- Houses the terminals where a robot's welding supply enters its base. Datum: the centre of a 70 × 78 mm cable opening in the base's side; X forward, Z up.
- Base threads: M5 at (±37, ±41).
- Terminal block: 60 × 44 mm, 48 high, centred at (−1, −71), with M4 screws 35 mm either side, into the base.
- The supply enters from the rear by a 40 mm threaded socket with a 46 mm nut, at Z −68, and a signal cable by a 25 mm gland at Z 41.
- A separate lid closes the outer side, top and bottom, on two M4 pillars at (21, 78) and (−79, −103).
- An M6 earth stud is required.
- Room: turning parts pass at Z 125, the foot lies at Z −122, and depth is limited to 80 mm.
- 600 a year, indoors.

With the lid closing three sides, the box needs only a back and two end walls: a channel with two bends and no welded corners. It is laser cut from 2 mm DC01, folded and powder coated. The inner face is masked and stays bare 16 mm across round the earth stud's hole and 10 mm across round the lid pillars' holes, as paint there would cut box and lid off from earth.

It is 160 mm long, 214 high and 68 deep, and stays between foot and turning parts. The 48 mm terminal block leaves some 18 mm in front of it for stiff cores.

Both entries are cut in the rear wall while it is flat, 36 mm out from the base. There the socket's 46 mm nut, 53 mm over its corners, spans 9 to 63 mm at most and clears both the bend and the wall's free edge. The holes are 40.5 and 25.5 mm.

The back repeats the base's cable opening with 25 mm corners. It has clearance holes for the box screws, terminal block and lid pillars, and a 6.6 mm hole for the earth stud. The block's screws pass through into the casting, so the thin sheet does not carry the pull of the cores on the block.

The model, in build123d:

```python
"""Junction box. Here x is forward, y up and z toward the base, whose side lies at z = 2; the brief's datum is at x = -321, y = 147."""

import math
from typing import NamedTuple
from build123d import *

CENTRE = (0, 0)
TURRET = Pos(0, 0, 0)
LEAD_IN = 0.5
PITCH = {3: 0.5, 4: 0.7, 5: 0.8, 6: 1, 8: 1.25, 10: 1.5, 12: 1.75, 16: 2, 20: 2.5}
CLEAR = {3: 3.4, 4: 4.5, 5: 5.5, 6: 6.6, 8: 9, 10: 11, 12: 13.5, 16: 17.5, 20: 22}


def polar(r, angle, about=CENTRE):
    return about[0] + r * math.cos(math.radians(angle)), about[1] + r * math.sin(math.radians(angle))


def grid(us, vs):
    return [(u, v) for u in us for v in vs]


def shifted(spots, by):
    return [(u + by[0], v + by[1]) for u, v in spots]


def point(face, at, spot=CENTRE):
    """A place at a level along the face's axis; the spot is (y, z) across X, (x, z) across Y, (x, y) across Z."""
    u, v = spot
    return Vector({"X": (at, u, v), "Y": (u, at, v), "Z": (u, v, at)}[face[-1]])


def sign(face):
    return -1 if face[0] == "-" else 1


def seat(face, at, spot=CENTRE, turn=0):
    """Stands a round piece on a face, with its z along the face's normal."""
    return Plane(point(face, at, spot), x_dir=(0, 1, 0) if face[-1] == "X" else (1, 0, 0), z_dir=point(face, sign(face))).location * Rot(0, 0, turn)


def outline(circles, inset=0):
    """The face inside a band drawn anticlockwise round circles (u, v, r); r < 0 is a hollow curve, 0 a sharp corner."""
    circles = [(Vector(u, v), r - inset) for u, v, r in circles]
    spans = []
    for (a, ra), (b, rb) in zip(circles, circles[1:] + circles[:1]):
        heading = math.degrees(math.atan2((b - a).Y, (b - a).X) + math.asin((ra - rb) / (b - a).length))
        out = Vector(polar(1, heading - 90))
        spans.append((a + out * ra, b + out * rb))
    edges = []
    for (start, end), (following, _) in zip(spans, spans[1:] + spans[:1]):
        edges.append(Edge.make_line(start, end))
        if (following - end).length > 1e-6:
            edges.append(Edge.make_tangent_arc(end, end - start, following))
    return Face(Wire(edges))


def panel(u0, u1, v0, v1, r=0):
    return outline([(u0 + r, v0 + r, r), (u1 - r, v0 + r, r), (u1 - r, v1 - r, r), (u0 + r, v1 - r, r)])


def disc(d, spot=CENTRE):
    return Face(Wire.make_circle(d / 2, Plane((*spot, 0))))


def prism(axis, sketch, start, end, draft=0, edge=0):
    """A sketch extruded along an axis, with draft, and a radius on its far edge."""
    solid = Solid.extrude_taper(sketch, (0, 0, abs(end - start)), draft) if draft else Solid.extrude(sketch, (0, 0, abs(end - start)))
    if edge:
        solid = solid.fillet(edge, solid.faces().sort_by(Axis.Z)[-1].edges())
    if (end > start) == (axis == "Y"):
        solid = solid.mirror(Plane.XY)
    return solid.moved(Pos(point(axis, start)) * {"X": Plane.YZ, "Y": Plane.XZ, "Z": Plane.XY}[axis].location)


def rod(axis, d, start, end, spot=CENTRE):
    return prism(axis, disc(d, spot), start, end)


class Holes(NamedTuple):
    """Like holes in one face. kind: drill, tap (d is the thread), ream, or bore; sink: a counterbore's diameter and depth."""
    face: str
    at: float
    spots: list
    d: float
    depth: float
    kind: str = "drill"
    sink: tuple = (0, 0)
    through: bool = False
    fine: float = 0

    @property
    def pitch(self):
        return self.fine or PITCH[self.d]

    @property
    def core(self):
        """The drill that goes before a tap or reamer."""
        return round(self.d - (self.pitch if self.kind == "tap" else 0.2 if self.d <= 13 else 0.5) + 0.01, 1)

    @property
    def relief(self):
        """How much deeper that drill goes in a blind hole."""
        return 3 * self.pitch if self.kind == "tap" else 1

    def level(self, depth):
        return self.at - sign(self.face) * depth

    def seats(self, frame=TURRET, lift=0):
        return [frame * seat(self.face, self.level(self.sink[1] - lift), spot) for spot in self.spots]

    def solids(self):
        bores = [(self.d, self.depth), self.sink]
        if self.kind in ("tap", "ream") and not self.through:
            bores.append((self.core, self.depth + self.relief))
        rods = [[rod(self.face[1], d, self.at, self.level(depth), spot) for d, depth in bores if d] for spot in self.spots]
        if self.kind == "bore":
            for parts, place in zip(rods, self.seats(lift=-LEAD_IN)):
                parts.append(Solid.make_cone(self.d / 2, self.d / 2 + LEAD_IN, LEAD_IN).moved(place))
        return [parts[0].fuse(*parts[1:]) if parts[1:] else parts[0] for parts in rods]

    def threads(self):
        return [{"male": False, "d": self.d, "pitch": self.pitch, "from": list(point(self.face, self.at, s)), "to": list(point(self.face, self.level(self.depth), s))} for s in self.spots]


def tapped(face, at, spots, screw, depth, through=False):
    return Holes(face, at, spots, screw, depth, "tap", through=through)


def drill(*groups):
    for holes in groups:
        add(holes.solids(), mode=Mode.SUBTRACT)


def pierced(sketch, *openings):
    """A flat sketch less round holes (diameter, spots) and other sketches."""
    faces = [f for o in openings for f in ([disc(o[0], s) for s in o[1]] if isinstance(o, tuple) else [o])]
    return sketch.cut(*faces).face()


class Sheet(NamedTuple):
    """A blank in the flat, underside on z = 0. Each bend (x, way, up) starts at x, runs toward +x or -x, and folds square, up or down; outer bends come first."""
    flat: Face
    thick: float
    bends: tuple = ()
    radius: float = 0  # inside a bend, where it is not one thickness

    def folded(self):
        solid, t, r = prism("Z", self.flat, 0, self.thick), self.thick, self.radius or self.thick
        for x, way, up in self.bends:
            end, hinge = x + way * allowance(t, r), Axis((x, 0, t + r if up > 0 else -r), (0, -way * up, 0))
            root = solid.cut(prism("X", panel(-999, 999, -999, 999), x, way * 999))
            leg = solid.cut(prism("X", panel(-999, 999, -999, 999), end, -way * 999))
            knees = [Solid.revolve(f, 90, hinge) for f in root.faces().filter_by(Axis.X) if abs(f.center().X - x) < 1e-6]
            solid = root.fuse(*knees, *(s.moved(Pos(x - end, 0, 0)).rotate(hinge, 90) for s in leg.solids()))
        return solid


K_FACTOR = 0.38


def allowance(t, radius=0):
    """The flat length of a square bend."""
    return math.pi / 2 * ((radius or t) + K_FACTOR * t)


HATCH_Y = 141
BOX_WAY = (-356, -286, 108, 186)
BOX_THREADS = tapped("+Y", HATCH_Y, grid((-358, -284), (106, 188)), 5, 9.5)
TERMINAL_SPOT, TERMINAL_SCREWS = (-322, 76), grid((-35, 35), [0])
TERMINAL_THREADS = tapped("+Y", HATCH_Y, shifted(TERMINAL_SCREWS, TERMINAL_SPOT), 4, 8)


def sheet_part(sheet, *holes):
    with BuildPart() as part:
        add(sheet.folded())
        drill(*holes)
    return part.part


def clearing(holes):
    return CLEAR[holes.d], holes.spots


WELD_SOCKET = 40
BOX_REAR, BOX_FRONT, BOX_LOW, BOX_HIGH, BOX_DEEP, BOX_SHEET = -432, -272, 30, 244, 68, 2
GLAND_SPOT, WELD_SPOT, PILLARS = (36, 188), (36, 79), [(-300, 225), (-400, 44)]  # gland and socket on the rear wall: out from the base, height; pillars on the back: x, height
BOX_EARTH = (-402, 146)
BOX_WALL = BOX_DEEP - 2 * BOX_SHEET + allowance(BOX_SHEET)
BOX_BENDS = (BOX_REAR + 2 * BOX_SHEET, BOX_FRONT - 2 * BOX_SHEET)
JUNCTION_BOX = Sheet(pierced(panel(BOX_BENDS[0] - BOX_WALL, BOX_BENDS[1] + BOX_WALL, BOX_LOW, BOX_HIGH, 2.5), clearing(BOX_THREADS), clearing(TERMINAL_THREADS), panel(*BOX_WAY, 25),
                             (CLEAR[4], PILLARS), (CLEAR[6], [BOX_EARTH]), *((d, [(BOX_BENDS[0] - BOX_WALL + BOX_DEEP - out, z)]) for d, (out, z) in ((25.5, GLAND_SPOT), (WELD_SOCKET + 0.5, WELD_SPOT)))),
                     BOX_SHEET, ((BOX_BENDS[0], -1, -1), (BOX_BENDS[1], 1, -1)))


def up(place, z):
    return place * Pos(0, 0, z)


result = sheet_part(JUNCTION_BOX)
```
